- Job: the bottom half of a single-use 60 mm cell culture dish. It holds 7 mL of medium with at least 7 mm of wall above it, and cells grow on its floor.
- Growth surface: at least 18 cm² flat, clear from below, no more than 2.5 mm above the standing plane.
- Holders take 54 to 65 mm outside diameter. Height 13 to 15 mm.
- Lid above: rests on the top edge by three pads at 120°, each 0.8 mm wide and reaching from 25 to 28 mm radius. Its bore is 56.0 mm at that edge and 56.8 mm at its mouth, 8 mm lower. It must drop on freely at any angle and shift less than 1 mm from centre.
- Lid below, in a stack: a flat top inside a raised ring, 54.5 mm inside diameter and 0.8 mm high, with a 0.2 mm root round. A wet dish must lift off it freely.
- Load: 3 N down through the pads.
- 4 to 40 °C; ethanol wipes outside; gamma sterilised.
- 20 million a year, 5 g at most.

The growth surface has to stay clean and unmarked, so everything that touches a neighbour goes to the edge. I injection mould the part in clear medical polystyrene, which withstands gamma radiation. Cells hold poorly to it as moulded, when its water contact angle is near 90°, so the growth face then gets a vacuum plasma treatment, to a water contact angle of 50 to 65°, before the dish is sterilised. This adds no measurable thickness, so the mould needs no allowance for it.

The rim is 54.8 mm across, 0.6 mm a side inside the lid's bore, and unbroken, so the pads can land anywhere. At 13.3 mm high, the dish keeps 8.0 mm of wall above 7 mL.

The 0.9 mm wall has 2° of draft, which brings it in to 53.9 mm at the bottom. A foot ring flush with it therefore drops into the 54.5 mm ring below with 0.3 mm a side. The foot is 1.0 mm high and the floor 1.0 mm thick, so cells lie 2.0 mm up, on 20.6 cm² of flat surface.

Three notches, 0.3 mm deep, let air under a wet dish. The front one also hides the gate pad, set inward because a centred pad would bulge past the outer wall.

The part in FreeCAD (millimetres):

```python
"""Base. Stands on z = 0, open upward."""

from math import radians, sin, tan

import FreeCAD as App
import Part
from FreeCAD import Vector

BASE_D = 54.8
BASE_H = 13.3
BASE_WALL = 0.9
BASE_DRAFT = 2
FLOOR = 1.0  # growth face and window; top vacuum plasma treated to a water contact angle of 50 to 65 degrees
FLOOR_R = 0.5  # inside corner
FOOT_W = 0.8  # ring, flush with the wall, that keeps the floor off the bench and stands in the lip of the lid below
FOOT_H = 1.0
NOTCHES = 3  # let air under the floor of a stacked dish
NOTCH_R = 6
NOTCH_H = 0.3
GATE_AT = -90
PAD_D = 1.2
PAD_OFF = 0.25  # from the middle of the ring, away from the flank that locates a stack
RIB_DRAFT = 5
EDGE_R = 0.2  # edges
ROOT_R = 0.3  # inside corner at the foot


def lean(height, draft):
    return height * tan(radians(draft))


RIM_R = BASE_D / 2
SOLE_R = RIM_R - lean(BASE_H, BASE_DRAFT)
FOOT_R = SOLE_R - FOOT_W / 2  # middle of the ring
BASE_GATE_R = FOOT_R - PAD_OFF


def rounded_face(corners):
    """Face in the XZ plane from (x, z, corner radius)."""
    points = [Vector(x, 0, z) for x, z, _ in corners]
    arcs = []
    for i, (_, _, radius) in enumerate(corners):
        point = points[i]
        if not radius:
            arcs.append((point, None, point))
            continue
        before = (points[i - 1] - point).normalize()
        after = (points[(i + 1) % len(points)] - point).normalize()
        half = before.getAngle(after) / 2
        setback = radius / tan(half)
        middle = (before + after).normalize() * (radius / sin(half) - radius)
        arcs.append((point + before * setback, point + middle, point + after * setback))
    edges = []
    for i, (start, middle, end) in enumerate(arcs):
        if middle is not None:
            edges.append(Part.Arc(start, middle, end).toShape())
        edges.append(Part.LineSegment(end, arcs[(i + 1) % len(arcs)][0]).toShape())
    return Part.Face(Part.Wire(edges))


floor_z = FOOT_H + FLOOR
section = rounded_face([
    (0, FOOT_H, 0),
    (SOLE_R - FOOT_W, FOOT_H, ROOT_R),
    (SOLE_R - FOOT_W + lean(FOOT_H, RIB_DRAFT), 0, EDGE_R),
    (SOLE_R, 0, EDGE_R),
    (RIM_R, BASE_H, EDGE_R),
    (RIM_R - BASE_WALL, BASE_H, EDGE_R),
    (RIM_R - BASE_WALL - lean(BASE_H - floor_z, BASE_DRAFT), floor_z, FLOOR_R),
    (0, floor_z, 0),
])
base = section.revolve(Vector(0, 0, 0), Vector(0, 0, 1), 360)

# gate pad and first notch on +x, turned to GATE_AT at the end
pad = Part.makeCone(PAD_D / 2 - lean(FOOT_H, RIB_DRAFT), PAD_D / 2, FOOT_H, Vector(BASE_GATE_R, 0, 0))
base = base.fuse(pad).removeSplitter()

notch = Part.makeCylinder(NOTCH_R, 3 * FOOT_W, Vector(0, 0, -1.5 * FOOT_W))
notch.rotate(Vector(0, 0, 0), Vector(0, 1, 0), 90)
notch.translate(Vector(FOOT_R, 0, NOTCH_H - NOTCH_R))
for i in range(NOTCHES):
    base = base.cut(notch.rotated(Vector(0, 0, 0), Vector(0, 0, 1), i * 360 / NOTCHES))
base = base.removeSplitter()

result = base.rotated(Vector(0, 0, 0), Vector(0, 0, 1), GATE_AT)
Part.show(result)
```
